Two toy wheels share one driven shaft, 200,000 shafts a year, and a coil spring on it must slip when the drive is blocked. From the shaft's middle, the wheels are centred at ±21.75 mm with 1.97 mm bores that end blind at 23.5 mm and open to 2.56 mm inward of 17.5 mm, plain 2.7 mm bearings lie at 12.1 to 15.1 mm on both sides, a pinion with a 2.6 mm bore runs freely from 1.45 to 6.9 mm, and a housing face stands at -2.75 mm. The coil has five turns of 0.45 mm steel wire, 3.75 mm free bore, and belongs between the pinion and that face, where it should slip at about 10.5 N mm; a leaning child puts 27.5 N on each wheel, and floors may be damp.

The slip moment sets the key size. Opening the coil from 3.75 to 4 mm gives 196,000 x 0.00201 x (1/2.10 - 1/2.225) = 10.5 N mm, so the shaft carries a 4 mm drum. It is held to ±0.03 mm, because the grip is only 0.25 mm.

The drum is larger than both the bearings and the shaft, which suits cold heading: the metal is upset from 2.5 mm wire with no waste. A 4.8 mm flange, 0.6 mm thick, stops the coil and runs against the housing face.

In the necked ends the lean gives 27.5 x 4.05 / 0.785 = 142 MPa, which C10C carries.

The ends are necked to 2 mm. Their knurls, about 2.3 mm over the crests, bite into the wheels' bores yet pass through pinion and bearings without scratching them. The length is 47 mm, with 0.3 mm chamfers. Nickel plating guards against damp and gives the coil a smooth seat.

CAD program (CadQuery, mm):

```python
"""Drive axle. Straight knurls on both ends rise about 0.15 and bite into the hubs' bores; drawn smooth"""

from math import radians, tan
import cadquery as cq

PLAY = 0.2  # here the chamfer on the flange's edge
LEAD_IN = 0.3
AXLE_D = 2.5
AXLE_LENGTH = 47
STUB_D, STUB_CONE = 2, 30  # the axle's ends are necked: their knurls, 2.3 over the crests, pass through pinion and bearings untouched
KNURL_LENGTH = 5.5
DRUM_D, DRUM_X = 4, (-2.6, 1.3)
DRUM_FLANGE_D, DRUM_FLANGE = 4.8, 0.6  # the coil is pushed on as far as this
STUB_X = AXLE_LENGTH / 2 - LEAD_IN - KNURL_LENGTH  # where the necked ends begin


def axle_profile():
    """Half the axle's section as (radius, z), from end to end."""
    end, cone = AXLE_LENGTH / 2, (AXLE_D - STUB_D) / 2 / tan(radians(STUB_CONE))
    stub = [(AXLE_D / 2, STUB_X - cone), (STUB_D / 2, STUB_X), (STUB_D / 2, end - LEAD_IN), (STUB_D / 2 - LEAD_IN, end), (0, end)]
    r, (left, right) = DRUM_D / 2, DRUM_X
    flange = [(AXLE_D / 2, left), (DRUM_FLANGE_D / 2 - PLAY, left), (DRUM_FLANGE_D / 2, left + PLAY), (DRUM_FLANGE_D / 2, left + DRUM_FLANGE)]
    drum = [(r, left + DRUM_FLANGE), (r, right - LEAD_IN), (r - LEAD_IN, right), (AXLE_D / 2, right)]
    return [*[(radius, -z) for radius, z in stub[::-1]], *flange, *drum, *stub]


axle = cq.Workplane("XZ").polyline(axle_profile()).close().revolve(360, (0, 0), (0, 1))

result = axle
```
